Clockwise propeller, seen from above, for a 467 g camera drone with four rotors.

Datum: the hub's foot, on the rotor axis. The hub stands on a steel collar 6.4 mm across. A left-hand M4 × 0.7 stud rises from 1.5 to 11.2 mm. The thread in the hub is a bought brass insert, closed at the top: 14 mm long, 5.4 mm across, with a 6.2 mm hexagon on its lower half.

The neighbouring rotors are 220 mm away with discs of the same size; leave at least 25 mm between discs. The motor pod's rim, 28.6 mm across, lies 2.8 mm below the hub's foot.

In hover it must lift 1.15 N at about 5,400 rpm for some 13 mN m. Unloaded, on a freshly charged pack of 8.4 V, the motor could reach 13,900 rpm. Expect dry weather, 0 to 40 °C, and clumsy first landings. Owners buy spares, but the aircraft alone take 100,000 a year.

A large disc lifts with the least power. At 185 mm across, two blades leave 35 mm to the next disc.

Glass-filled nylon, PA6-GF30, keeps thin blades stiff and can be moulded straight round the brass insert. The insert's hexagon carries the torque. The hub is 11.5 mm across and 17.5 mm high, with 3.5 mm of plastic over the insert's closed end.

The outer blade moves faster through the air than the inner, so the pitch falls from about 20° at 29 mm radius to 10° at 87 mm. The chord narrows from some 23 to 7 mm over the same length, and the thickness from 1.9 to 1.1 mm. Camber is 4 % of the chord. The blades start 4.8 mm above the hub's foot, and their trailing edges dip below it only outside the pod's rim.

At 13,900 rpm the tip runs at 135 m/s. Taken as a uniform bar, the root sees ½ × 1360 × 135² = 12.4 MPa, far below the material's strength. Lift and torque still need a thrust-stand test.

CAD program (FreeCAD, mm):

```python
"""Propeller B. Turns clockwise: the mirror image, so that the rotors' torques cancel."""

import math
import FreeCAD as App
import Part
from FreeCAD import Vector

HUB_D, HUB_HEIGHT, BLADE_Z = 11.5, 17.5, 4.8
CAMBER = 0.04  # of the chord
NUT_D = 5.4
NUT_LENGTH = 14
NUT_FLATS = 6.2
BLADE = [(2.5, 4, -3.6, 0, 0, 4), (6, 5.4, -4.6, 0, 0, 3.8), (9, 6, -4.8, 0.8, -1, 3.2), (13, 6.5, -5.8, 1.7, -2.8, 2.7), (17, 7, -10.6, 2.1, -4.6, 2.3),
         (22, 7.3, -14.4, 2.3, -5.8, 2.1), (29, 7.6, -14.3, 2.3, -5.7, 1.9), (39, 7.7, -12.5, 2.1, -4.6, 1.7), (50, 7.2, -10.8, 1.9, -3.3, 1.6),
         (61, 6.1, -9.1, 1.7, -2.1, 1.4), (72, 4.5, -7.4, 1.5, -1.1, 1.3), (81, 2.9, -6.3, 1.3, -0.4, 1.2), (87, 1.6, -5.5, 1.2, 0, 1.1),
         (90.8, 0.4, -4.7, 1.1, 0.3, 1.1), (92.5, -1.2, -3.2, 0.9, 0.6, 1)]


def one_more(ring, neighbour):
    """The ring that lies a step beyond an end ring."""
    return [a * 2 - b for a, b in zip(ring, neighbour)]


def flowing(rings, steps=3):
    """Close-set rings on the smooth curves that the given ones steer, from the first to the last."""
    rings, out = [one_more(*rings[:2]), *rings, one_more(rings[-1], rings[-2])], []
    for k in range((len(rings) - 3) * steps + 1):
        i = min(k // steps, len(rings) - 4)
        t = k / steps - i
        w = [(1 - t) ** 3 / 6, (3 * t**3 - 6 * t * t + 4) / 6, (-3 * t**3 + 3 * t * t + 3 * t + 1) / 6, t**3 / 6]
        out.append([a * w[0] + b * w[1] + c * w[2] + d * w[3] for a, b, c, d in zip(*rings[i:i + 4])])
    return out


def spline_edge(points, start, end):
    """A cubic spline through points at the parameters 0, 1, 2..., with the given derivatives at its ends."""
    n = len(points) - 1
    poles = [points[0], points[0] + start * (1 / 3), *points[1:-1], points[-1] - end * (1 / 3), points[-1]]
    for _ in range(40):  # settles the inner poles so that the curve meets every point
        for i in range(1, n):
            before = 1 / 4 if i == 1 else 1 / 6
            after = 1 / 4 if i == n - 1 else 1 / 6
            poles[i + 1] = (points[i] - poles[i] * before - poles[i + 2] * after) * (1 / (1 - before - after))
    curve = Part.BSplineCurve()
    curve.buildFromPolesMultsKnots(poles, [4] + [1] * (n - 1) + [4], [float(i) for i in range(n + 1)], False, 3)
    return curve.toShape()


def blade_chords():
    return [[Vector(r, lead, BLADE_Z + high), Vector(r, trail, BLADE_Z + low)] for r, lead, trail, high, low, _ in BLADE]


def blade():
    rings = []
    for (lead, trail), (*_, thick) in zip(blade_chords(), BLADE):
        ring = []
        for k in range(16):
            a = math.radians(22.5 * k - 90)
            share, side = (1 + math.cos(a)) / 2, round(math.sin(a), 9)
            camber = 4 * CAMBER * (lead - trail).Length * share * (1 - share) if lead.x > HUB_D else 0
            ring.append(trail + (lead - trail) * share + Vector(0, 0, camber + math.copysign(abs(side) ** 0.7, side) * thick / 2 * (0.85 + 0.3 * share)))
        rings.append(ring)
    sections = []
    for ring in flowing(rings):
        a, b = (ring[1] - ring[-1]) * 0.5, (ring[9] - ring[7]) * 0.5
        sections.append(Part.Wire([spline_edge(ring[:9], a, b), spline_edge(ring[8:] + ring[:1], b, a)]))
    return Part.makeLoft(sections, True, False, False, 8)


def hub_and_blades():
    r = HUB_D / 2
    outline = Part.makePolygon([Vector(0, r - 0.2, BLADE_Z + 4), Vector(0, r, BLADE_Z), Vector(0, r - 0.5, 0),
                                Vector(0, 0, 0), Vector(0, 0, HUB_HEIGHT)])
    dome = Part.BSplineCurve()
    dome.interpolate(Points=[Vector(0, 0, HUB_HEIGHT), Vector(0, r * 0.62, HUB_HEIGHT - 2.4), Vector(0, r - 0.2, BLADE_Z + 4)],
                     InitialTangent=Vector(0, 1, 0), FinalTangent=Vector(0, 0.08, -1))
    profile = Part.Face(Part.Wire(outline.Edges + [dome.toShape()]))
    hub = profile.revolve(Vector(0, 0, 0), Vector(0, 0, 1), 360)
    one = blade()
    return hub.multiFuse([one, one.rotated(Vector(0, 0, 0), Vector(0, 0, 1), 180)])


def make_propeller_a():
    """Turns anticlockwise, seen from above."""
    return hub_and_blades().cut(nut_blank())


def nut_blank():
    corner = NUT_FLATS / 2 / math.cos(math.radians(30))
    angles = [math.radians(30 + 60 * k) for k in range(6)]
    points = [Vector(corner * math.cos(a), corner * math.sin(a), 0) for a in angles]
    nut = Part.Face(Part.makePolygon(points + points[:1])).extrude(Vector(0, 0, NUT_LENGTH / 2))
    # a waist for the melt to grip
    nut = nut.cut(Part.makeCylinder(NUT_D, 1.5, Vector(0, 0, NUT_LENGTH / 4 - 1.5 / 2)))
    return nut.fuse(Part.makeCylinder(NUT_D / 2, NUT_LENGTH)).removeSplitter()


result = make_propeller_a().mirror(Vector(0, 0, 0), Vector(0, 1, 0))
Part.show(result)
```
